Please design the turning tool flange of a robot wrist. Its datum is the front face of the gear's output ring, with heights counted toward the tool.

The ring is Ø60 outside. It has twenty M3 clearance holes on a 54 mm circle, with threads further back, and an O-ring in its face between Ø46.5 and Ø49.5. Inside Ø44, other gear parts come up to 0.2 below the datum, in grease that must stay in. A fixed ring, Ø80 outside, lies with its face 7.5 below the datum and holds a lip seal of Ø59 to Ø68 that needs shielding from splashes.

The tool face stands at 10.5 and follows ISO 9409-1 with a 31.5 mm circle: Ø40 h7 outside, Ø20 H7 bore, seven M5 threads and one Ø5 H7 pin hole at 45° steps. Tools are changed often. Loads are 17 N m about the axis and 350 N sideways, 80 mm ahead of the tool face. Yearly need: 5,000.

Frequent tool changes wear threads, so the flange is 42CrMo4, turned from bar, drilled and blackened.

The Ø20 bore stops 8.5 deep. With the 0.6 recess that clears the gear parts, a closed floor of 1.4 mm remains, and no seal is needed there. The M5 threads are 6.5 deep and their drill's full width ends 2.1 mm above the recess and its 118° point 0.9 mm, so they don't leak either.

A Ø60 socket, 3 deep, centres the flange on the gear's ring. The flat for the M3 heads is 5 thick; counterbores of 3.2 sink the heads and leave 1.8 under them. Twenty screws share the load: 17 N m on a 27 mm radius is 630 N, or 31 N each. The 350 N add 18 N each across. They act 90.5 mm ahead of the datum, so they also tilt the flange with 31.7 N m and pull the worst-placed screw with 2 × 31.7 / (20 × 0.027) = 117 N. An M3 tightened to about 2 kN keeps the joint shut, and at a friction of 0.1 still grips with nearly 190 N, against 49 N across.

From the Ø61 flat a cone falls to a Ø83 rim, which sheds water. The rim's skirt reaches down 7 mm and ends 0.5 above the fixed ring, outside the lip seal.

CAD program (FreeCAD, mm):

```python
"""Output flange."""

import math
import FreeCAD as App
import Part
from FreeCAD import Vector

LEAD = 0.4  # lead-in chamfer of pilots and seats
PITCH = {2: 0.4, 2.5: 0.45, 3: 0.5, 4: 0.7, 5: 0.8}
CLEAR = {2: 2.4, 2.5: 2.9, 3: 3.4, 4: 4.5}
FLANGE_Z = 113.5  # this flange's seat, counted from the wrist unit's rear end; in this program the seat is z = 0
TOOL_Z = 124  # tool face, counted likewise
FLANGE_D, FLAT_D, FLAT_H = 83, 61, 5
RIM_H, SKIRT_H, RIM_BLEND = 7, 7, 1
SKIRT_BORE, SOCKET_H = 78, 3
RECESS_D, RECESS_H = 45, 0.6  # room over the gear parts inside the ring
BOSS_D, BOSS_H, BOSS_FILLET = 40, TOOL_Z - FLANGE_Z, 0.8
TOOL_BORE = 20
TOOL_PCD, TOOL_HOLES, TOOL_THREAD, PIN_D = 31.5, 8, 5, 5
TOOL_BORE_H, TOOL_THREAD_H, PIN_H = 8.5, 6.5, 6.5
OUT_PCD, OUT_SCREWS = 54, 20
HEAD_BORE, HEAD_H = 6, 3.2  # counterbore of an M3 socket screw
GEAR_PILOT = 60


def polar(d, angle):
    return d / 2 * math.cos(math.radians(angle)), d / 2 * math.sin(math.radians(angle))


def spots(d, angles, z=0):
    return [Vector(*polar(d, a), z) for a in angles]


def steps(count, first=0):
    return [first + k * 360 / count for k in range(count)]


def half_section(*points):
    """The (radius, z) outline of a round piece."""
    corners = [Vector(r, 0, z) for r, z in points]
    return Part.Face(Part.makePolygon(corners + corners[:1]))


def rims(part, d, z):
    """The circular edges of diameter d at height z."""
    return [e for e in part.Edges if isinstance(e.Curve, Part.Circle)
            and abs(e.Curve.Radius - d / 2) < 0.005 and abs(e.Curve.Center.z - z) < 0.005]


def drill_depth(thread, depth):
    return depth + 1.6 * PITCH[thread]


def bore(d, depth):
    """A round hole from z = 0 downward."""
    return Part.makeCylinder(d / 2, depth, Vector(0, 0, -depth))


def tapped(thread, depth):
    """A blind thread with its core hole, from z = 0 downward."""
    core = bore(thread - PITCH[thread], drill_depth(thread, depth))
    return bore(thread, depth).fuse(core).removeSplitter()


flange = half_section(
    (0, RECESS_H), (RECESS_D / 2, RECESS_H), (RECESS_D / 2, 0), (GEAR_PILOT / 2, 0), (GEAR_PILOT / 2, -SOCKET_H),
    (SKIRT_BORE / 2, -SOCKET_H), (SKIRT_BORE / 2, -SKIRT_H), (FLANGE_D / 2, -SKIRT_H), (FLANGE_D / 2, RIM_H - SKIRT_H),
    (FLAT_D / 2, FLAT_H), (BOSS_D / 2, FLAT_H), (BOSS_D / 2, BOSS_H), (TOOL_BORE / 2, BOSS_H),
    (TOOL_BORE / 2, BOSS_H - TOOL_BORE_H), (0, BOSS_H - TOOL_BORE_H)).revolve(Vector(0, 0, 0), Vector(0, 0, 1), 360)
flange = flange.makeFillet(BOSS_FILLET, rims(flange, BOSS_D, FLAT_H))
flange = flange.makeFillet(RIM_BLEND, rims(flange, FLANGE_D, RIM_H - SKIRT_H))
flange = flange.makeChamfer(LEAD, rims(flange, BOSS_D, BOSS_H) + rims(flange, TOOL_BORE, BOSS_H)
                            + rims(flange, GEAR_PILOT, -SOCKET_H) + rims(flange, FLANGE_D, -SKIRT_H)
                            + rims(flange, SKIRT_BORE, -SKIRT_H))

screw_hole = bore(HEAD_BORE, HEAD_H).fuse(bore(CLEAR[3], FLAT_H + SKIRT_H)).removeSplitter()
holes = [screw_hole.translated(p) for p in spots(OUT_PCD, steps(OUT_SCREWS), FLAT_H)]
pin, *threads = spots(TOOL_PCD, steps(TOOL_HOLES), BOSS_H)
tool_thread = tapped(TOOL_THREAD, TOOL_THREAD_H)
holes += [tool_thread.translated(p) for p in threads]
holes.append(bore(PIN_D, PIN_H).translated(pin))

result = flange.cut(holes)
Part.show(result)
```
